A stereo camera looks out of its underwater housing through this window, its front pressed lightly against the inner side. From the window's centre, the aluminium housing's flange has round ends of 33.5 mm radius about points 75 mm to left and right. Its pocket has ends of 20 mm radius and its O-ring runs at 23 mm, about the same points. There are twenty M3 threads: two rows of seven at 25 mm pitch, 28.5 mm above and below the middle, and three round each end at 28.5 mm radius, at 0 and ±45 degrees. A frame with the flange's outline and a 24 mm inner end radius clamps from outside. The water presses with 0.088 MPa and is colder than the workshop. One a year.

Both lenses need clear, flat, undistorted faces. Cast acrylic sheet has them as delivered, so only the outline and holes are cut and the faces are never machined.

The thickness is 6 mm. Treated as a long strip between the O-ring's two runs, 46 mm apart, it sees 0.75 x 0.088 x 46² / 6² = 3.9 MPa, far below what acrylic bears. Stiffness matters more, because the camera touches the back: the middle moves in by about 0.08 mm. At 3 mm it would move eight times as far and push on the camera.

The outline follows the flange, 217 x 67 mm. The twenty holes are 4.5 mm for M3 screws, because acrylic grows and shrinks more than the aluminium behind it, and a screw must not bear on the edge of a hole. Each hole still leaves 2.7 mm to the outside.

The part in CadQuery (millimetres):

```python
"""Stereo window."""

import math
import cadquery as cq

STEREO_HALF = 75
STEREO_R = 33.5
STEREO_SCREW_R = 28.5
STEREO_PITCH = 25
WINDOW_T = 6
SIDES = (-1, 1)


def polar(r, angle):
    return r * math.cos(math.radians(angle)), r * math.sin(math.radians(angle))


STEREO_SCREWS = [(k * STEREO_PITCH, side * STEREO_SCREW_R) for side in SIDES for k in range(-3, 4)]
STEREO_SCREWS += [(side * (STEREO_HALF + u), v) for side in SIDES for u, v in (polar(STEREO_SCREW_R, a) for a in (-45, 0, 45))]
WINDOW_HOLE = 4.5  # wide, since acrylic grows more than the body


window = (
    cq.Workplane("XY")
    .slot2D(2 * STEREO_HALF + 2 * STEREO_R, 2 * STEREO_R)
    .pushPoints(STEREO_SCREWS)
    .circle(WINDOW_HOLE / 2)
    .extrude(WINDOW_T)
)

result = window
```
